Design the carrier of the worm in a camera lift.

- Datum: the worm wheel's shaft, and the robot's middle plane. The worm's axis runs lengthwise, 31.5 mm below the shaft.
- Worm: 21 mm across, 26 mm of thread centred under the shaft, in grease. Wheel: 49.5 mm across, 14 mm wide.
- Bearings, angular contact: 8 × 22 × 7 from 19 to 26 mm behind the shaft, with a 0.5 mm shim behind it; 12 × 24 × 6 from 21 to 27 mm ahead.
- A motor flange closes the front, 29 mm ahead of the shaft. Its spigot, 2 mm long, presses on the front bearing.
- The cradle hangs from a housing whose underside is 16 mm below the shaft. It goes in through an opening 48 mm wide that starts 30 mm behind the shaft.
- Thrust along the worm: up to 1.6 kN, both ways.
- Dry gas around it. 200 a year.

Two bearings that preload each other must lie on one line, so I bore both seats from the front in one setting: 24 mm first, then 22 mm. The 21 mm worm passes through the 24 mm bore, so it goes in from the front, after the shim and the rear bearing. A 1.5 mm shoulder at the back holds the shim and takes rearward thrust.

The block is milled from 6061-T6, 57 × 46 × 31.5 mm, which leaves 1 mm a side in the opening.

A pocket 27 mm wide is open at the top for the wheel. Its floor lies 2 mm under the worm, so the pocket is also the grease trough. The pocket's upper rim has a 1 mm × 45° chamfer. The wheel would clear a sharp rim by only 0.09 mm at the rear, and the M4 clearance holes let the block sit 0.25 mm off, so the wheel could rub there. The chamfer leaves 0.7 mm, and still over 0.5 mm with the block at its worst.

Four M4 × 35 screws go up into the housing from below. Their 8 mm counterbores lie 4 mm from the edge and so open to the sides, which keeps the screws clear of the pocket without widening the block. Four M3 threads in the front take the flange. Forward thrust puts 400 N on each.

CAD program (CadQuery, mm):

```python
"""Worm cradle.

x points forward, y left and z up. The worm wheel's shaft runs along y at x = -81, z = 71, and y = 0 is the robot's middle plane.
"""

import math
import cadquery as cq

BOTH = (1, -1)
PITCH = {2: 0.4, 2.5: 0.45, 3: 0.5, 4: 0.7, 5: 0.8, 6: 1, 8: 1.25}  # ISO metric coarse
CLEARANCE = {2: 2.4, 2.5: 2.9, 3: 3.4, 4: 4.5, 5: 5.5, 6: 6.6, 8: 9}  # ISO 273
B71901, B708 = (12, 24, 6), (8, 22, 7)  # ISO 15 angular contact bearings
LEAD = 0.5  # lead-in of bores and shaft ends
TIGHT = 0.01
DECK_Z = 55
LOWER_FOOT = (-81, 71)
WORM_M = 1.5
WORM_D = 18
WHEEL_TEETH = 30
WORM_Z = LOWER_FOOT[1] - (WORM_D + WORM_M * WHEEL_TEETH) / 2
WHEEL_ROOM = 14
CRADLE_TAIL = -109
CRADLE_NOSE = -52
CRADLE_Y = 23
WORM_ROOM = (-100, -60)
TROUGH_Z, WORM_SHIM = 27, (16, 21.9, 0.5)  # the worm runs in grease; the shim is picked to preload its bearings
CRADLE_SCREWS = [(x, s * 19) for x in (-98, -67) for s in BOTH]
CRADLE_COUNTERBORE, CRADLE_SINK = 8, 5  # DIN 974 for M4
FLANGE_SCREWS = [(a * 19, b * 10) for a in BOTH for b in BOTH]  # from the worm's axis
LIFT_MOTOR_D = 32


def tap_drill(size, pitch=None):
    return round(size - (pitch or PITCH[size]), 2 if size < 3 else 1)


def thread_depth(size, reach, pitch=None):
    return round(reach + 1.5 * (pitch or PITCH[size]) + 0.1, 1)


CRADLE_BOTTOM = WORM_Z - LIFT_MOTOR_D / 2

cradle = (
    cq.Workplane("XY", origin=(CRADLE_TAIL, 0, CRADLE_BOTTOM))
    .box(CRADLE_NOSE - CRADLE_TAIL, 2 * CRADLE_Y, DECK_Z - CRADLE_BOTTOM, centered=(False, True, False))
    .edges("|Z and <X")
    .chamfer(2)
)

pocket = (
    cq.Workplane("XY", origin=(sum(WORM_ROOM) / 2, 0, TROUGH_Z))
    .rect(WORM_ROOM[1] - WORM_ROOM[0], 2 * (WHEEL_ROOM - 0.5))
    .extrude(DECK_Z - TROUGH_Z)
    .edges("|Z")
    .fillet(4.5)
)
rim = cq.selectors.BoxSelector(
    (WORM_ROOM[0] - 1, -WHEEL_ROOM, DECK_Z - 0.5),
    (WORM_ROOM[1] + 1, WHEEL_ROOM, DECK_Z + 0.5),
    boundingbox=True,
)
cradle = cradle.cut(pocket).edges(rim).chamfer(1)  # keeps the pocket's rim clear of the wheel

# the worm's bearing seats, bored from the nose
front_r, rear_r = (B71901[1] - TIGHT) / 2, (B708[1] - TIGHT) / 2
front_end = WORM_ROOM[1] - 4
rear_end = WORM_ROOM[0] - B708[2] - WORM_SHIM[2]
bore = (
    cq.Workplane("XZ", origin=(0, 0, WORM_Z))
    .polyline([
        (CRADLE_NOSE, 0),
        (CRADLE_NOSE, front_r + LEAD),
        (CRADLE_NOSE - LEAD, front_r),
        (front_end, front_r),
        (front_end, rear_r),
        (rear_end, rear_r),
        (rear_end, 17 / 2),
        (CRADLE_TAIL, 17 / 2),
        (CRADLE_TAIL, 0),
    ])
    .close()
    .revolve(360, (0, 0), (1, 0))
)
cradle = cradle.cut(bore)

bottom = cq.Workplane("XY", origin=(0, 0, CRADLE_BOTTOM))
counterbores = (  # the counterbores are open to the sides
    bottom.pushPoints([(x, math.copysign(CRADLE_Y, y)) for x, y in CRADLE_SCREWS])
    .slot2D(2 * (CRADLE_Y - 19) + CRADLE_COUNTERBORE, CRADLE_COUNTERBORE, 90)
    .extrude(CRADLE_SINK)
)
screw_holes = bottom.pushPoints(CRADLE_SCREWS).circle(CLEARANCE[4] / 2).extrude(DECK_Z - CRADLE_BOTTOM)
cradle = cradle.cut(counterbores).cut(screw_holes)

# blind M3 threads for the flange, for screws whose tips come 6 deep
deep = thread_depth(3, 6)
cradle = (
    cradle.copyWorkplane(cq.Workplane("YZ", origin=(CRADLE_NOSE, 0, WORM_Z)))
    .pushPoints(FLANGE_SCREWS)
    .cboreHole(tap_drill(3), 3, deep, thread_depth(3, deep))
)

result = cradle
```
